- Eight of these run front to back under the sheet floor of a cabinet's spill sump and carry it.
- Measured from the cabinet's left side (x), front (y) and the room's floor (z), they join two base rails, 60 mm high from z 115, at y 42 and y 1310.
- They stand at x 375, 535, 835, 1135, 1295, 1650, 2040 and 2465. The sump floor falls 1:100 from both sides to a gutter at x 985, so its underside lies between z 171 and z 188 where they carry it. It is level from front to back.
- The heaviest load is a 250 kg drum centred at y 390 and shared by two rails: 1.23 kN each.
- Sag would leave puddles of solvent on the floor.
- Expect IPA and rinse water on the outside.
- Quantity: 320 a year.

Because the floor falls sideways and is level along each rail, all eight can be the same length with square ends. Each is set at its own height and tipped by the floor's 0.6° when welded. That leaves one saw setting for 320 pieces a year: 1,268 mm of 304 tube, with no holes.

Four rails don't line up with the base rails. Those at x 1650, 2040 and 2465 stand 4 to 13 mm above them, and the one at x 835 hangs 4 mm below, so the end welds couldn't close a plain tube and solvent could collect inside. A 2 mm plate of 304, 35.5 × 55.5 mm with its corners rounded to 2 mm, is therefore welded flush into each end, all round, and the weld is dressed flat. All eight rails have these plates, so they stay one part. A 3 mm hole in the middle of each plate lets hot air out during this welding. The base rail then covers the hole, and the end weld seals it in; where the two rails are out of line, that weld runs across the plate along the base rail's edge.

The section is 40 × 60 × 2 mm, on edge. Under a drum, 1.23 kN acts 348 mm from one end and 920 mm from the other, which gives 0.31 kN·m and about 50 MPa. Strength would allow less, but sag matters more: this tube alone bends about 1.1 mm at its lowest point, and one 40 mm high about 2.9 mm. With an 80 mm strip of the 2 mm floor welded on top, that becomes about 0.7 and 1.8 mm. From the rail at x 1135 to the gutter's edge the floor falls only 1.1 mm, so the lower tube would let liquid stand in the hollow.

The 40 mm top gives the thin floor a flat landing to be welded to. 304 resists the solvent and water, and suits TIG welding to the base rails.

The model, in CadQuery:

```python
"""Base cross rail, modelled on end: z runs along it from the middle of one end, and y is its height."""

import cadquery as cq

DEPTH = 1350
TUBE, TUBE_WALL, TUBE_R, BASE_H = 40, 2, 4, 60
PANEL = 2
END_PLATE, VENT = 2, 3  # thickness of the plate welded into each end, drawn as one with the tube, and the hole in its middle
SUMP_FRONT = TUBE + PANEL
SUMP_DEPTH = DEPTH - TUBE - SUMP_FRONT

length = SUMP_DEPTH
h = BASE_H

outer = cq.Workplane("XY").rect(TUBE, h).extrude(length).edges("|Z").fillet(TUBE_R)
inner = (
    cq.Workplane("XY")
    .workplane(offset=END_PLATE)
    .rect(TUBE - 2 * TUBE_WALL, h - 2 * TUBE_WALL)
    .extrude(length - 2 * END_PLATE)
    .edges("|Z")
    .fillet(TUBE_R - TUBE_WALL)
)

vent = cq.Workplane("XY").circle(VENT / 2).extrude(length)

result = outer.cut(inner.union(vent))
```
